Trim runs round the deck of an indoor carrier and takes the knocks of trolleys. This is one hand of its corner piece. Datum: a point 52 mm inside both outer edges of the deck at the corner, at the trim's lower edge; x points out through the end, y through the side.

- Deck plates: underside at 24, top at 40, corner radius 52. Nothing may stand above the deck.
- M5 threads in the underside at (-130, 42), (29, 29) and (42, -60), for studs with 8 mm hexagons below.
- Straight trims: outer faces 53 out from the datum. They end near x = -195 on the side and y = -123 on the end. The deck's edge steps in by 22 with them.
- Covers below reach 52 out in x and 60 in y; the corner must stand proud of them.
- Outer limit: 85 from the datum.
- 600 a year, and as many of the other hand.

A trim that turns a round corner and steps in at both ends cannot be sawn from a straight section, and bent sheet would need many welds. At 600 a year a mould is reasonable. ABS takes knocks, and its colour goes right through, so scratches show less.

The section is a 3 mm skin: an outer wall 38 high, a top, a step down beside the deck and a shelf under it. The top ends 2 mm below the deck. The shelf reaches 44 in from the face and has three 5.5 mm holes for the studs.

Outside, the corner has a radius of 75 and stands 22 proud of the straight trims, which it meets through two 45° steps. The section runs through these askew, so their upright walls are only 2.1 mm thick: still a usual wall for ABS, but the weakest place for a knock. The upper edge is rounded to 12 outside and 9 inside, so the wall stays even and does not sink.

The hollow opens downward and the walls have 1° of draft (0.7° in the steps), so the mould opens straight up and down without slides.

CAD program (build123d, mm):

```python
"""Rim corner."""

import math
from functools import cache
from build123d import *

RIM_X, RIM_Y, RIM_R = 675, 455, 75
RIM_Z, RIM_TOP, RIM_W, RIM_EDGE, RIM_WALL, RIM_FLANGE = 280, 318, 22.5, 12, 3, 44
RIM_STEP_X, RIM_STEP_Y = 427, 279  # where the corners begin to step in
STEP = 22  # straight rims lie this far behind the corners
DECK_Z = 320
DECK_T = 8
TOP_T = 8
TOP_Z = DECK_Z - DECK_T - TOP_T
RIM_HOLE = 33  # from the rim's face to its screws
CORNER_RIM_SCREWS = [(470, RIM_Y - RIM_HOLE), (629, 409), (RIM_X - RIM_HOLE, 320)]
CLEAR = {3: 3.4, 4: 4.5, 5: 5.5, 6: 6.6, 8: 9, 10: 11}
X, Y, Z = Vector(1, 0, 0), Vector(0, 1, 0), Vector(0, 0, 1)
DOWN = (Align.CENTER, Align.CENTER, Align.MAX)
CUT = Mode.SUBTRACT


def plane(origin, normal=Z, x_dir=None):
    return Plane(origin, x_dir=x_dir, z_dir=normal)


def level(z):
    return Plane.XY.offset(z)


def outline(points, r=0, radii=None):
    """A polygon with corners of radius r; radii gives single corners another."""
    turning = sum(a[0] * b[1] - b[0] * a[1] for a, b in zip(points, points[1:] + points[:1]))
    with BuildSketch() as sketch:
        Polygon(*(points if turning > 0 else points[::-1]), align=None)
        for k, point in enumerate(points):
            if radius := (radii or {}).get(k, r):
                fillet(min(sketch.vertices(), key=lambda v: math.dist((v.X, v.Y), point)), radius)
    return sketch.sketch


def holes(face, points, d, depth):
    with Locations(*[face.location * Pos(*p) for p in points]):
        Cylinder(d / 2, depth, align=DOWN, mode=CUT)


DIAGONAL = Vector(1, 1).normalized()
RIM_DRAFT = math.tan(math.radians(1))


def rim_section(flange_t, filled=False):
    """Across the rim, x outward from its face and y up from its lower edge; filled: with the hollow under it."""
    height, seat, w = RIM_TOP - RIM_Z, TOP_Z - RIM_Z, RIM_WALL
    lean, inner = height * RIM_DRAFT, (height - seat) * RIM_DRAFT
    skin = [(0, 0), (-lean, height), (inner - RIM_W, height), (-RIM_W, seat), (-RIM_FLANGE, seat), (-RIM_FLANGE - 0.1, seat - flange_t)]
    if filled:
        return outline([*skin, (-RIM_FLANGE - 1, 0)], 0, {1: RIM_EDGE, 2: 1})
    hollow = [(w - RIM_W - 0.1, seat - flange_t), (w + inner - RIM_W, height - w), (-w - lean, height - w), (-w, 0)]
    return outline(skin + hollow, 0, {1: RIM_EDGE, 2: 1, 6: 2, 7: 1, 8: RIM_EDGE - w})


def rim_corner(section):
    """The section led round a corner and through both steps, from the rim's lower edge at the centre of the round."""
    side, end = plane((0, RIM_R, 0), X, Y), plane((RIM_R, 0, 0), -Y, X)
    along, across = RIM_X - RIM_R - RIM_STEP_X, RIM_Y - RIM_R - RIM_STEP_Y
    with BuildPart() as rim:
        revolve(end * section, Axis.Z, 90)
        extrude(side * section, amount=along, dir=-X)
        extrude(end * section, amount=across, dir=-Y)
        extrude(side.offset(-along) * section, amount=STEP * math.sqrt(2), dir=-DIAGONAL)
        extrude(end.offset(across) * section, amount=STEP * math.sqrt(2), dir=-DIAGONAL)
        split(bisect_by=plane((-along - STEP + 0.1, 0, 0), (1, 0, -RIM_DRAFT)))  # draft on both ends
        split(bisect_by=plane((0, -across - STEP + 0.1, 0), (0, 1, -RIM_DRAFT)))
    return rim.part


RIM_CENTRE = (RIM_X - RIM_R, RIM_Y - RIM_R)
CORNER_RIM_HOLES = [(x - RIM_CENTRE[0], y - RIM_CENTRE[1]) for x, y in CORNER_RIM_SCREWS]


@cache
def make_rim_corner():
    with BuildPart() as rim:
        add(rim_corner(rim_section(RIM_WALL)))
        holes(level(TOP_Z - RIM_Z), CORNER_RIM_HOLES, CLEAR[5], RIM_WALL)
    return rim.part


result = make_rim_corner()
```
